Eleven rollers in a row are linked by chains at one end, next to where people handle pallets. The chains must be covered from above, from the pallet's side and at both ends of the row; another part closes the underside.

Datum: the frame wall's face, and the height of the roller axes.
- The rollers stand 114.2 mm apart, the outer ones 571 mm from the middle. Between roller body and chains each narrows to a 42 mm neck.
- Chains reach to 48 mm from the wall and 34.4 mm above the axes.
- Guide rail posts stand 56 mm from the wall; the guide rail itself reaches in to 46 mm from the wall, its flared ends to 12 mm, and its underside is 40 mm above the axes.
- Other rollers begin 615 mm from the middle at both ends.
- A comb plate on the wall reaches 12 mm above the axes.
- The pan that closes the underside lies 40 mm below the axes. Its lip stands 55.5 mm from the wall and covers the pallet's side up to 24 mm below the axes; at the two rollers over the drive, a motor plate stands in front instead.
- M4 screws come through the wall from behind, 24 mm above the axes, at 0 and ±450 mm.
- It lifts off without removing a roller. 60 a year.

The guard has to come down over rollers that are already in place, so its front wall is a comb with slots open at the bottom. Each slot is 46 mm wide and leaves 2 mm round a 42 mm neck.

It is laser cut and folded from 2 mm S235, then painted. The space decides where the walls go. The front face stands 55 mm from the wall, 1 mm inside the posts and about 5 mm clear of the chains. The roof lies between 36 and 38 mm above the axes, over the chains and under the guide rail. The rail reaches 9 mm over the roof, and its flared ends up to 27 mm, so it comes off before the guard. The end walls are at ±612 mm, 3 mm from the next rollers.

A back lip lies on the frame wall and ends 2 mm above the comb plate. The screws come from behind, so the lip carries three M4 clinch nuts.

CAD program (CadQuery, mm):

```python
"""Chain guard. Covers the chains from above and at both ends; its comb reaches down between the rollers.

The origin lies on the floor: the frame wall's face is x = 686, the row's middle y = 0, and the roller axes are at z = 210.
"""

import cadquery as cq

RAIL_X = 686
TRANSFER_Z = 240
CHAIN_PITCH = 12.7
CHAIN_SPAN = 9
CHAIN_SLACK = 0.1
SPROCKET_NECK = 42
ROLLERS = 11
ROLLER_D = 60
ROLLER_PITCH = CHAIN_SPAN * CHAIN_PITCH - CHAIN_SLACK
ROLLER_Z = TRANSFER_Z - ROLLER_D / 2
ROLLER_YS = [ROLLER_PITCH * (k - ROLLERS // 2) for k in range(ROLLERS)]
SPACER_D = 20
GUARD_X = 631
GUARD_HALF = 612
GUARD_LOW = 170
GUARD_TOP = 248
GUARD_T = 2
GUARD_SCREWS = [(y, 234) for y in (-450, 0, 450)]
CLINCH_HOLE = 5.4


def folded(corners, thickness):
    """The outline of a sheet folded down at both sides: the metal lies inside the corners."""
    (left, left_low), (_, top), (right, _), (_, right_low) = corners
    back = [
        (right - thickness, right_low),
        (right - thickness, top - thickness),
        (left + thickness, top - thickness),
        (left + thickness, left_low),
    ]
    return corners + back


corners = [(GUARD_X, GUARD_LOW + GUARD_T), (GUARD_X, GUARD_TOP), (RAIL_X, GUARD_TOP), (RAIL_X, ROLLER_Z + SPACER_D / 2 + 4)]
ends = [(-GUARD_HALF, GUARD_LOW), (-GUARD_HALF, GUARD_TOP), (GUARD_HALF, GUARD_TOP), (GUARD_HALF, GUARD_LOW)]

cover = (
    cq.Workplane("XZ")
    .polyline(folded(corners, GUARD_T))
    .close()
    .extrude(GUARD_HALF - 2 * GUARD_T, both=True)
    .edges("|Y").edges(">>Z[-2]").fillet(GUARD_T)
    .edges("|Y").edges(">Z").fillet(2 * GUARD_T)
)
end_cover = (
    cq.Workplane("YZ", origin=(GUARD_X + 2 * GUARD_T, 0, 0))
    .polyline(folded(ends, GUARD_T))
    .close()
    .extrude(RAIL_X - GUARD_X - 4 * GUARD_T)
    .edges("|X").edges(">>Z[-2]").fillet(GUARD_T)
    .edges("|X").edges(">Z").fillet(2 * GUARD_T)
)
slots = (
    cq.Workplane("YZ", origin=(GUARD_X, 0, 0))
    .pushPoints([(y, (ROLLER_Z + GUARD_LOW) / 2) for y in ROLLER_YS])
    .slot2D(ROLLER_Z - GUARD_LOW + SPROCKET_NECK + 4, SPROCKET_NECK + 4, 90)
    .extrude(GUARD_T)
)
screw_holes = (
    cq.Workplane("YZ", origin=(RAIL_X, 0, 0))
    .pushPoints(GUARD_SCREWS)
    .circle(CLINCH_HOLE / 2)
    .extrude(-GUARD_T)
)

result = cover.union(end_cover).cut(slots).cut(screw_holes)
```
